The bracket joins a camera mount's pan motor to its roll motor. Datum: the tilt axis in the centre plane; y to the rear, z up, mm.

It hangs under a flat bar, 30 wide, at z = 75, with M3 holes on a 21.2 square round the vertical pan axis, y = 22; allow ±3 fore and aft for balance. The roll axis passes the datum and climbs 10° to the rear. Along it, the roll motor (60 across, 21 long, M3 on a 21.2 square) mounts with its back at 95. A 50 square circuit board, M3 on a 42 square, sits at 111. Leads up to 2.4 thick come down the pan axis to it, and others run on from it through the roll motor's 12 mm hollow shaft.

Pan must stop beyond ±150° on a fixed 6 mm post, 52 ahead of the pan axis, z = 99 to 104. The pan motor, 60 across, fills z = 83 to 104 over the bar. A fixed plate lies at z = 104; under it damping balls reach down to 101.5 from 55 off the pan axis, and catch pins to 97 from 71 off. Ahead of y = 15 stay above z = 70; elsewhere 55 from the tilt axis.

Load: 22 N down at the datum. Dry weather; 2,000 a year.

Three mounting faces at two angles, a stop and a lead way would take several machined pieces and screws. One moulding in glass-filled nylon holds them in line, and 2,000 a year carries the tool.

It is a deep channel. The flange under the bar curves down as a 3 mm cross web between two 2.4 mm cheeks, and ends in a 4 mm seat for the roll motor. Just behind the web the cheeks are about 28 mm deep, and the load gives 22 x 53 / (2 x 2.4 x 28² / 6) = 2 MPa. The seat works harder: just above the motor's screws the cheeks are 14 mm deep, seat included, and by themselves would see 22 x 95 / (2 x 2.4 x 14² / 6) = 13 MPa, against some 100 that the nylon bears when damp. Depth is there for stiffness, since any flex disturbs the control.

The cheeks rise behind into horns that reach z = 100.5 and meet the post at ±156.9°. Slots in the flange give the balance travel, and a window in the web lets the leads through. Lugs with heat-set inserts carry the board.

The tool opens along the roll axis, with 0.75° of draft on the cheeks, and 0.6° on their inner faces ahead of the web; one slide forms the flange's top and slots.

The part in build123d (millimetres):

```python
"""Pan bracket. A deep channel: the flange under the flat bar curves down as a cross web between two cheeks, and ends in the roll motor's seat.
The origin is the brief's datum, but y lies along the roll axis, so the part is tipped 10° from the brief's level and plumb."""

import math
from build123d import *

UP = (Align.CENTER, Align.CENTER, Align.MIN)
PLATE_T = 2
CLEAR = {2: 2.2, 2.5: 2.7, 3: 3.2, 4: 4.3}  # clearance holes, ISO 273 fine
INSERT = {2.5: (3.5, 4), 3: (4, 6), 4: (5, 6)}  # heat-set inserts: diameter, length
CORE_DRAFT = 0.6
ARM_Z, HUB_GAP = 284, 22
HUB_FLOOR = ARM_Z - HUB_GAP / 2
HUB_UNDER = HUB_FLOOR - PLATE_T
CLAMP_PITCH = 21.2
DRAFT = 2
GIMBAL_SQUARE = [(x * CLAMP_PITCH / 2, y * CLAMP_PITCH / 2) for x in (-1, 1) for y in (-1, 1)]  # M3 on a 30 circle
GIMBAL_CROSS = [(15, 0), (-15, 0), (0, 15), (0, -15)]
LARGE = dict(d=60, h=21, stator=52, stack=6, slots=24, poles=22, shaft=15, bore=12, race=21, width=4, seat=40, foot=GIMBAL_CROSS, face=GIMBAL_SQUARE)
HANGER_H = 11
RAIL_Z = HUB_UNDER - HANGER_H
SLUNG_Z = RAIL_Z - HANGER_H - PLATE_T  # underside of the upper plate, from which the damping balls carry the brief's fixed plate at SPRUNG_Z
BALL = dict(d=16, gap=15, neck=8, seat=11, flange=14, rim=2.5, wall=1.5)
SPRUNG_Z = SLUNG_Z - BALL["gap"] - PLATE_T
PAN_FACE_Z = SPRUNG_Z - LARGE["h"]
PAN_Y, PAN_TRIM = 22, 3  # the pan axis passes through the mass centre of all that it turns; slots in the bracket trim this
TILT_Z = 126
PAN_W = 30
PAN_HUB_T = 8
PAN_SEAT_Z, PAN_WEB, PAN_CHEEK, PAN_HALF, PAN_DRAFT = PAN_FACE_Z - PAN_HUB_T - TILT_Z, 3, 2.4, 16.3, 0.75
PAN_NOSE_Y, PAN_RIB, PAN_BOW, PAN_BELLY_Z = -6, (35.5, 20), (47, 9), 46  # the cheeks' front edges and the web between them: y, radius
PAN_HORN = [(53, PAN_SEAT_Z, 6), (63, 100.5), (82, 100.5, 30), (112, 82, 24), (112, 58, 20)]  # the cheeks' upper and rear edges: y, z, radius
PAN_WINDOW, PAN_WINDOW_Z = (17, 9), 50  # the leads pass the web here, above the roll axis
ROLL_RISE, ROLL_FACE_Y = 10, 74  # the roll axis climbs to the rear; sizes from here on lie along it
ROLL_SEAT_Y, ROLL_SEAT_T = ROLL_FACE_Y + LARGE["h"], 4
GIMBAL_BOARD, GIMBAL_BOARD_PITCH, GIMBAL_BOARD_Y, BOARD_LUG_D, BOARD_LUG_RISE = 50, 42, 111, 7.6, 2


def quartered(points):
    """The points of one quadrant and their mirror images, in order round the centre."""
    half = [*points, *[(-x, y) for x, y in reversed(points)]]
    return [*half, *[(x, -y) for x, y in reversed(half)]]


def square(pitch):
    return quartered([(pitch / 2, pitch / 2)])


def polar(radius, angle, aside=0):
    """The point at a radius and angle, moved aside to the left."""
    c, s = math.cos(math.radians(angle)), math.sin(math.radians(angle))
    return radius * c - aside * s, radius * s + aside * c


def outline(points, radius=0, plane=Plane.XY):
    """A closed polygon with rounded corners."""
    if sum(a[0] * b[1] - b[0] * a[1] for a, b in zip(points, [*points[1:], points[0]])) < 0:
        points = points[::-1]
    with BuildSketch(plane, mode=Mode.PRIVATE) as sketch:
        Polygon(*points, align=None)
        if radius:
            fillet(sketch.vertices(), radius)
    return sketch.sketch


def rod(start, way, diameter, length, mode=Mode.ADD):
    """A cylinder in the current part, from a point along a direction."""
    with Locations(Plane(start, z_dir=way)):
        Cylinder(diameter / 2, length, align=UP, mode=mode)


def lean(angle):
    return math.tan(math.radians(angle))


def cone(start, way, diameter, length, angle, mode=Mode.ADD):
    """A drafted rod in the current part, which widens by the angle along its way."""
    with Locations(Plane(start, z_dir=way)):
        Cone(diameter / 2, diameter / 2 + length * lean(angle), length, align=UP, mode=mode)


def rounded(points, plane):
    """A closed polygon; a third number rounds that corner."""
    with BuildSketch(plane, mode=Mode.PRIVATE) as sketch:
        add(outline([p[:2] for p in points]))
        for x, y, radius in (p for p in points if len(p) == 3):
            fillet(sketch.vertices().sort_by_distance((x, y, 0))[0], radius)
    return sketch.sketch


Y = Vector(0, 1, 0)


def on_roll(y, z, *radius):
    """A corner that is measured level and plumb from the tilt axis, in the bracket's coordinates."""
    return *polar(y, -ROLL_RISE, z), *radius


PAN_HEEL_Y, PAN_HEEL_Z, PAN_THROAT_Z = GIMBAL_BOARD_Y - BOARD_LUG_RISE, -GIMBAL_BOARD / 2 - 2, LARGE["d"] / 2 + 2
PAN_TOP = [on_roll(PAN_NOSE_Y, PAN_SEAT_Z), *[on_roll(*p) for p in PAN_HORN[:2]]]
PAN_BACK = [PAN_TOP[-1], *[on_roll(*p) for p in PAN_HORN[2:]], (PAN_HEEL_Y, PAN_THROAT_Z - 4, 4), (PAN_HEEL_Y, PAN_HEEL_Z + 1), (ROLL_SEAT_Y + ROLL_SEAT_T, PAN_HEEL_Z)]


def pan_prism(side, half, angle, radius=0):
    """A side outline, between two flanks that stand at half on the tilt axis and spread by the angle to the rear; the radius rounds their edges."""
    far = 2 * GIMBAL_BOARD_Y
    with BuildPart(mode=Mode.PRIVATE) as prism:
        extrude(rounded(side, Plane.YZ), PAN_W, both=True)
        extrude(outline([(half, 0), (half + far * lean(angle), far), (-half - far * lean(angle), far), (-half, 0)]), far, both=True, mode=Mode.INTERSECT)
        if radius:
            flanks = prism.faces().sort_by(Axis.X)
            fillet(flanks[0].edges() + flanks[-1].edges(), radius)
    return prism.part


def pan_room():
    """The hollow between the cheeks, behind the web and the roll motor's seat, with the window for the leads."""
    (y, radius), seat, far = PAN_BOW, ROLL_SEAT_Y + ROLL_SEAT_T, GIMBAL_BOARD_Y + 25
    side = [on_roll(PAN_Y, PAN_SEAT_Z + 1), on_roll(y + PAN_WEB, PAN_SEAT_Z + 1, radius + PAN_WEB + 1), on_roll(y + PAN_WEB, PAN_BELLY_Z + PAN_WEB, 3),
            (seat, PAN_THROAT_Z + PAN_WEB, 4), (seat, 2 * PAN_HEEL_Z), (far, 2 * PAN_HEEL_Z), (far, far), on_roll(PAN_Y, far)]
    with BuildPart(mode=Mode.PRIVATE) as room:
        add(pan_prism(side, PAN_HALF - PAN_CHEEK, PAN_DRAFT, PAN_CHEEK / 2))
        with BuildSketch(Plane.XZ.offset(-ROLL_FACE_Y)):
            with Locations((0, PAN_WINDOW_Z)):
                RectangleRounded(PAN_WINDOW[0] + 2, PAN_WINDOW[1] + 2, 4)
        extrude(amount=ROLL_FACE_Y - y - 6, taper=3.5)
    return room.part


def pan_slots():
    """Slots in the bracket's flange, for the pan motor's screws and the leads."""
    y, z = on_roll(PAN_Y, PAN_SEAT_Z - PAN_WEB / 2)
    with BuildPart(mode=Mode.PRIVATE) as ways:
        with BuildSketch(Plane((0, y, z))):
            with Locations(*LARGE["face"]):
                SlotCenterToCenter(2 * PAN_TRIM + 1, CLEAR[3], rotation=90)
            SlotCenterToCenter(2 * PAN_TRIM, LARGE["bore"] - 2, rotation=90)
        extrude(amount=PAN_WEB + 2, both=True)
    return ways.part


def pan_holes():
    """Holes along the roll axis: for the leads and screws in the motor's seat, and for an insert in each lug."""
    with BuildPart(mode=Mode.PRIVATE) as pins:
        cone((0, ROLL_SEAT_Y, 0), Y, LARGE["bore"] + 6, ROLL_SEAT_T, DRAFT)
        for x, z in LARGE["face"]:
            rod((x, ROLL_SEAT_Y, z), Y, CLEAR[3], ROLL_SEAT_T)
        for x, z in square(GIMBAL_BOARD_PITCH):
            rod((x, GIMBAL_BOARD_Y, z), -Y, *INSERT[3])
    return pins.part


under_z = PAN_SEAT_Z - PAN_WEB
front = [(ROLL_SEAT_Y, PAN_HEEL_Z + ROLL_SEAT_T * lean(CORE_DRAFT)), (ROLL_SEAT_Y, PAN_THROAT_Z, 1.5), on_roll(PAN_RIB[0], PAN_BELLY_Z, 5.5), on_roll(PAN_RIB[0], under_z, PAN_RIB[1]), on_roll(PAN_NOSE_Y, under_z)]
recess = [on_roll(0, under_z), on_roll(PAN_BOW[0], under_z, PAN_BOW[1]), on_roll(PAN_BOW[0], 0), (0, 0)]
with BuildPart() as bracket:
    add(pan_prism([*PAN_TOP, *PAN_BACK[1:], *front], PAN_HALF, PAN_DRAFT))
    add(pan_prism(recess, PAN_W / 2 - 0.2, -CORE_DRAFT, 0.8), mode=Mode.SUBTRACT)
    with BuildSketch(Plane.XZ.offset(-PAN_HEEL_Y)) as lugs:  # they carry the gimbal board
        for x, z in square(GIMBAL_BOARD_PITCH):
            SlotCenterPoint((0.8 * x, z), (x, z), BOARD_LUG_D)
    extrude(amount=INSERT[3][1] - BOARD_LUG_RISE, taper=DRAFT)
    extrude(lugs.sketch, -BOARD_LUG_RISE)
    for hollow in (pan_room(), pan_slots(), pan_holes()):
        add(hollow, mode=Mode.SUBTRACT)

result = bracket.part
```
